On a small camshaft, a flat bar is rocked by an eccentric journal that passes through the bar's round strap. One side of the strap is already held. This piece holds the other side and turns with the shaft. 400 needed yearly.

Datum: the shaft's axis and the bar's mid-plane.
- Shaft: Ø2.96, with a flat 1.1 mm from the axis, 4 mm long, centred 4.1 mm from the mid-plane
- Journal: Ø9.94, its centre 2.2 mm off the axis, ending 1.1 mm from the mid-plane
- Strap: 2 mm thick, bore Ø10, outside Ø15
- Free room: 9 mm radius, out to 12 mm from the mid-plane
- Load: the strap's side rub only, no drive torque; 20 turns a minute
- Must come off for repair

The journal is off centre, so its far edge reaches 2.2 + 5 = 7.2 mm from the shaft's axis. A plain hub would let the strap slip past on that side. A Ø15 flange reaches 7.5 mm, just beyond the journal there, and overlaps the strap by far more opposite.

The flange is 1 mm thick and seats against the journal's end. The journal is 2.2 mm long for a 2 mm strap, so the strap keeps 0.1 mm a side.

Behind the flange is a hub of Ø8 × 4 mm. An M2 set screw through its middle lands on the centre of the shaft's flat, and backing it off frees the collar. I turn the piece from brass C360 bar, then cross-drill and tap it. With no torque to carry, it needs no key.

The model, in FreeCAD:

```python
"""Strap collar. The shaft's axis is z; z = 0 is the flange's face on the journal's end, 1.1 mm from the bar's mid-plane, and the hub points away from the bar."""

import FreeCAD as App
import Part
from FreeCAD import Vector

M2 = 2
SHAFT_D = 3
HUB_D = 8
HUB_L = 4
STRAP_D, STRAP_FLANGE = 15, 1


def bore_and_set_screw(z):
    """Cuts the bore for a shaft, and the M2 hole for a set screw from -x at height z."""
    bore = Part.makeCylinder(SHAFT_D / 2, 30, Vector(0, 0, -15))
    screw = Part.makeCylinder(M2 / 2, 10, Vector(0, 0, z), Vector(-1, 0, 0))
    return bore.fuse(screw)


flange = Part.makeCylinder(STRAP_D / 2, STRAP_FLANGE)
hub = Part.makeCylinder(HUB_D / 2, STRAP_FLANGE + HUB_L)
collar = flange.fuse(hub).removeSplitter()
collar = collar.cut(bore_and_set_screw(STRAP_FLANGE + HUB_L / 2)).removeSplitter()

result = collar
Part.show(result)
```
